One per robot, 60 a year: the floor of a control cabinet, joining the chassis below to the frame that carries an arm. Millimetres from the robot's centre, x lengthwise.

- Skins' inner faces: x ±498.5, y ±343.5, corner radius 73.5.
- Square 40 mm posts: (±120, ±200), (±445, ±280).
- M8 bolts into the chassis: (±350, ±165); also 32 either side of each inner post, along x.
- M4 screws from above: panel (220; 0, ±150); fans (−303, −163; −288) and (303, 163; 288); controller (−398, −172; ±148); skins (±390; ±325.5); sensor (±33; −258, −242).
- Door pegs, 4 mm: (±480.5, ±180).

Units in the base, within x ±158 and y ±171, must lift out upward, and cables pass there too. Each inner post can pull up with 700 N.

Nearly everything in the cabinet is located by this floor, so one laser-cut sheet should carry all the holes. I use 4 mm S235, which welds to the posts and gives an M4 thread one diameter of depth. The 19 M4 holes are tapped and the four peg holes reamed. The sheet is coated with the frame.

The outline follows the skins with 0.8 mm of play. A hatch of 320 × 348 mm clears the units below by 2 to 3 mm a side; at its 20 mm corner radii a unit must be shifted inward a little as it comes up. It ends 6 mm short of the inner posts, which leaves sheet for their welds. Left sharp by the laser, the hatch's edges could cut a cable or a hand that passes, so both are broken by 0.3 mm all round, after cutting and before the sheet is coated.

The posts' pull goes straight to the bolts beside them. Each of two bolts takes 350 N, 12 mm from the post's face: 4.2 N m. Over a 40 mm strip, 4 mm thick, that is about 39 MPa.

The twelve M8 holes are 9 mm, so the welded frame can settle on the chassis.

CAD program (build123d, mm):

```python
"""Cabinet floor. Cables rise through its hatch, and the wheel drivers and the power unit lift out through it"""

import math
from build123d import *

CLEAR = {2: 2.4, 2.5: 2.9, 3: 3.4, 4: 4.5, 5: 5.5, 6: 6.6, 8: 9, 10: 11}  # ISO 273 medium
EDGE_BREAK = 0.3  # on cut edges that a hand or a cable meets
LENGTH = 1000
COVER_PLAY = 0.8
WEB_T = 5
CROSS_X = 375
CHASSIS_RAIL_W = 60
CHASSIS_BOLTS = (-165, 165)
POST_AT = (120, 200)
POST_BOLT = 32
CABINET_WIDTH = 690
CABINET_CORNER = 75
SKIN_T = 1.5
VENT_X = -233
CABINET_FLOOR_T = 4
INNER_POSTS = [(x * POST_AT[0], y * POST_AT[1]) for x in (-1, 1) for y in (-1, 1)]
POST_BOLTS = [(x + dx, y) for x, y in INNER_POSTS for dx in (-POST_BOLT, POST_BOLT)]
CLEAT_HOLE = 18
SKIN_CLEATS, DOOR_CLEATS = (-390, 390), (-180, 180)
FAN_PANEL_Y = 325
CONTROLLER, CONTROLLER_X = (280, 250, 240), -285
INERTIAL_UNIT, INERTIAL_AT = (50, 40, 22), (0, -250)
PANEL_X = 190
PANEL_FOOT = 45
PANEL_SCREWS = (-150, 0, 150)
HATCH = (320, 348)
CHASSIS_RAIL_X = CROSS_X + WEB_T - CHASSIS_RAIL_W / 2
SKIN_IN_X, SKIN_IN_Y = LENGTH / 2 - SKIN_T, CABINET_WIDTH / 2 - SKIN_T
SUB = Mode.SUBTRACT
SIDES = (-1, 1)


def grid(a, b):
    """The four corners of a rectangle a x b."""
    return [(x * a / 2, y * b / 2) for x in SIDES for y in SIDES]


def facing(at, z, x=None):
    """A place at a point, with its z along a direction."""
    return Location(Plane(Vector(at), x_dir=x, z_dir=z))


def level(points, z, up=1):
    return [facing((x, y, z), (0, 0, up), (1, 0, 0)) for x, y in points]


def rod(d, z0, z1, mode=Mode.ADD):
    with Locations((0, 0, (z0 + z1) / 2)):
        Cylinder(d / 2, abs(z1 - z0), mode=mode)


def holes(places, d, depth):
    """Holes that run down the -z of each place."""
    with Locations(*places):
        rod(d, -depth, 0.05, SUB)


def outline(corners):
    """A face from corners (a, b); a third number is a chamfer, or if negative a radius."""
    points = [Vector(c[0], c[1]) for c in corners]
    marks = []
    for k, (p, corner) in enumerate(zip(points, corners)):
        u, v = (points[k - 1] - p).normalized(), (points[(k + 1) % len(points)] - p).normalized()
        size, half = corner[2] if len(corner) > 2 else 0, math.acos(max(-1, u.dot(v))) / 2
        back = size if size >= 0 else -size / math.tan(half)
        middle = p + (u + v).normalized() * (size - size / math.sin(half)) if size < 0 else None
        marks.append((p + u * back, middle, p + v * back))
    edges = []
    for (a, middle, b), (following, _, _) in zip(marks, marks[1:] + marks[:1]):
        if (b - a).length > 1e-6:
            edges.append(Edge.make_three_point_arc(a, middle, b) if middle is not None else Edge.make_line(a, b))
        if (following - b).length > 1e-6:
            edges.append(Edge.make_line(b, following))
    return Face(Wire(edges))


def pull(face, z0, z1, plane=Plane.XY, mode=Mode.ADD):
    """Extrudes a face between two heights over a plane."""
    extrude(plane.offset(z0) * face, amount=z1 - z0, dir=plane.z_dir, mode=mode)


def rounded(a, b, r, at=(0, 0)):
    return outline([(at[0] + x * a / 2, at[1] + y * b / 2, -r) for x, y in ((-1, -1), (1, -1), (1, 1), (-1, 1))])


def case_holes(size):
    return grid(size[0] + 16, size[1] - 24)


def shifted(points, at):
    return [(at[0] + x, at[1] + y) for x, y in points]


def inside_skin():
    return rounded(2 * (SKIN_IN_X - COVER_PLAY), 2 * (SKIN_IN_Y - COVER_PLAY), CABINET_CORNER - SKIN_T)


SKIN_SCREWS = [(x, s * (SKIN_IN_Y - CLEAT_HOLE)) for x in SKIN_CLEATS for s in SIDES]
DOOR_PEGS = [(s * (SKIN_IN_X - CLEAT_HOLE), y) for y in DOOR_CLEATS for s in SIDES]
CABINET_BOLTS = [(s * CHASSIS_RAIL_X, y) for y in CHASSIS_BOLTS for s in SIDES]
FAN_FEET = [(VENT_X + dx, 37 - FAN_PANEL_Y) for dx in (-70, 70)]
PANEL_FEET = [(PANEL_X + PANEL_FOOT - 15, y) for y in PANEL_SCREWS]

t = CABINET_FLOOR_T
with BuildPart() as floor:
    pull(inside_skin(), 0, t)
    pull(rounded(*HATCH, 20), 0, t, mode=SUB)
    rims = [e for e in floor.edges() if e.bounding_box().size.Z < 1e-3 and abs(e.center().X) < HATCH[0] / 2 + 1 and abs(e.center().Y) < HATCH[1] / 2 + 1]
    chamfer(rims, EDGE_BREAK)  # the hatch's upper and lower edges, before coating
    holes(level(CABINET_BOLTS + POST_BOLTS, t), CLEAR[8], t)
    holes(level(PANEL_FEET + FAN_FEET + [(-x, -y) for x, y in FAN_FEET] + [(CONTROLLER_X + y, x) for x, y in case_holes(CONTROLLER)], t), 4, t)
    holes(level(SKIN_SCREWS + shifted(case_holes(INERTIAL_UNIT), INERTIAL_AT) + DOOR_PEGS, t), 4, t)

result = floor.part
```
